- Ties the two end plates of a gripper frame together along one side, at the top. There is one on each side.
- Datum: the frame's top edge, at mid-length.
- End plates: 350 mm apart inside, 9.5 mm thick.
- Room across: 13.2 mm, between the frame's outer side and a plate inside it.
- One of the two sides also carries a valve terminal of 1.2 kg on its outer face, with two M6 screws 110 mm apart on a level line 86 mm down, and a pipe clamp with an M10 stud on its inner face, at mid-length, 45 mm down.
- Load: the frame is racked by 800 N along its length, 423 mm down; each corner sees about 45 N m.
- Dusty air, occasional washing.
- 2,000 a year.

Racking is resisted by depth. The band is a flat bar 101.6 mm deep, with two M6 screws 64 mm apart in each end. A corner's 45 N m becomes a pull of about 700 N in one screw, which is little for an M6.

The bar is 12.7 mm thick. That fits the 13.2 mm of room and leaves 3.3 mm of metal on both sides of the end threads. The depth also reaches past the valve terminal's screws, which lie 15.6 mm above the lower edge.

Stock 6061-T6 bar already has the right section, so it is only sawn to 350 mm, then milled, drilled and tapped, and anodised against washing. The M6 threads for the terminal and the M10 for the clamp go right through. Both bands get the same holes, although only one side uses them: one part number is worth more than three spared threads.

The model, in CadQuery:

```python
"""Upper band. The origin is the bar's middle, 50.8 mm below the frame's top edge; y runs along the bar, z up, and the valve terminal's face looks to -x."""

import cadquery as cq

SCREW, PITCH = 6, 1
STUD = 10  # the pipe clamp's stud: thread
FRAME_INSIDE = 350
BAND = (12.7, 101.6)
BAND_SCREWS = 64
BAND_SCREW_DEPTH = 13
VALVE_BLOCK_Z = -86
VALVE_BLOCK_SCREWS = 110
BAND_CLAMP_Z = 6
UPPER_BAND_Z = -BAND[1] / 2

band = cq.Workplane("XY").box(BAND[0], FRAME_INSIDE, BAND[1])

# end plate screws: thread, with the tap drill's hole going on below it
for end in ("<Y", ">Y"):
    band = (
        band.faces(end)
        .workplane(origin=(0, 0, 0))
        .pushPoints([(0, s * BAND_SCREWS / 2) for s in (1, -1)])
        .cboreHole(SCREW - PITCH, SCREW, BAND_SCREW_DEPTH, BAND_SCREW_DEPTH + 2 * PITCH)
    )

# valve block
band = (
    band.faces("<X")
    .workplane(origin=(0, 0, 0))
    .pushPoints([(s * VALVE_BLOCK_SCREWS / 2, VALVE_BLOCK_Z - UPPER_BAND_Z) for s in (1, -1)])
    .hole(SCREW)
)

# cable clamp
band = band.faces("<X").workplane(origin=(0, 0, 0)).pushPoints([(0, BAND_CLAMP_Z)]).hole(STUD)

result = band
```
